- Grips a straight run of hoist chain so that a carriage can hang on it, without opening the chain.
- Chain 16B: pitch 25.4 mm, rollers 15.88 mm across, 17.02 mm between the inner plates. The plates reach 10.5 mm to each side of the pitch line.
- Datum: the pitch line. A flat steel plate parallel to the chain, its face 20.5 mm from that line, carries the part. It is 150 mm long.
- On the chain's far side, a flat plate of the carriage lies against the edges of the chain's plates, 10.5 mm from the pitch line. It keeps the rollers from leaving the part sideways.
- Pull along the chain: 5 kN at the drive's peak, 10 kN if a neighbouring chain goes slack. It acts both ways.
- The chain is oiled; the hall is dusty.
- 80 a year.

Rollers can be held from the side by teeth that reach between the chain's plates. A 15 mm plate leaves 1 mm on each side in the 17.02 mm gap. Five seats, 16.18 mm wide and rounded about the pitch line, take five rollers with 0.3 mm of play.

The teeth between them are 9.2 mm wide, the end teeth 8.6 mm. If one end tooth took the whole 10 kN, its shear would be 10,000 / (8.6 x 15) = 78 MPa. Bending is worse: 5.5 mm from the pitch line toward the back, where that tooth is 10.8 mm wide, it reaches 10,000 x 5.5 / (15 x 10.8² / 6) = 189 MPa. S355 yields at 355 MPa, so it bears both. The piece is 135 mm long, so its end teeth stop 0.8 mm short of the next rollers.

Its back stands 10 mm beyond the chain's plates, where it is welded to the carrying plate. Laser cutting gives all the seats in one pass, at the right pitch to each other, and no tooth cutter is needed.

CAD program (build123d, mm):

```python
"""Hoist comb."""

from collections import namedtuple
from build123d import *

def row(count, pitch):
    """Evenly spaced places about 0."""
    return [(k - (count - 1) / 2) * pitch for k in range(count)]


def span(x0, x1, y0, y1):
    """The outline of a rectangle between limits."""
    return [(x0, y0), (x1, y0), (x1, y1), (x0, y1)]


Chain = namedtuple("Chain", "pitch roller inner plate width")  # ISO 606
CHAIN_16B = Chain(25.4, 15.88, 17.02, 21, 32)
HOIST_COMB, COMB_BACK = (135, 15), 20.5  # length, with end teeth that fit between two rollers, and thickness; from the chain's pitch line to the carrying plate


def plate(outline, thick, corner=0, mode=Mode.ADD):
    """A flat plate about the XY plane."""
    with BuildSketch() as face:
        Polygon(*outline, align=None)
        if corner:
            fillet(face.vertices(), corner)
    extrude(face.sketch, thick / 2, both=True, mode=mode)


def chain_comb(chain, seats, length, tip, back, thick):
    """A toothed plate that reaches between a chain's plates; the rollers lie in its seats along y = 0."""
    seat = chain.roller + 0.3
    plate(span(-length / 2, length / 2, tip, back), thick)
    with BuildSketch() as gaps, Locations(*[(x, -seat / 2) for x in row(seats, chain.pitch)]):
        SlotOverall(2 * seat, seat, rotation=90)
    extrude(gaps.sketch, thick, both=True, mode=Mode.SUBTRACT)


with BuildPart() as piece:
    chain_comb(CHAIN_16B, 5, HOIST_COMB[0], -CHAIN_16B.roller / 2, COMB_BACK, HOIST_COMB[1])

result = piece.part
```
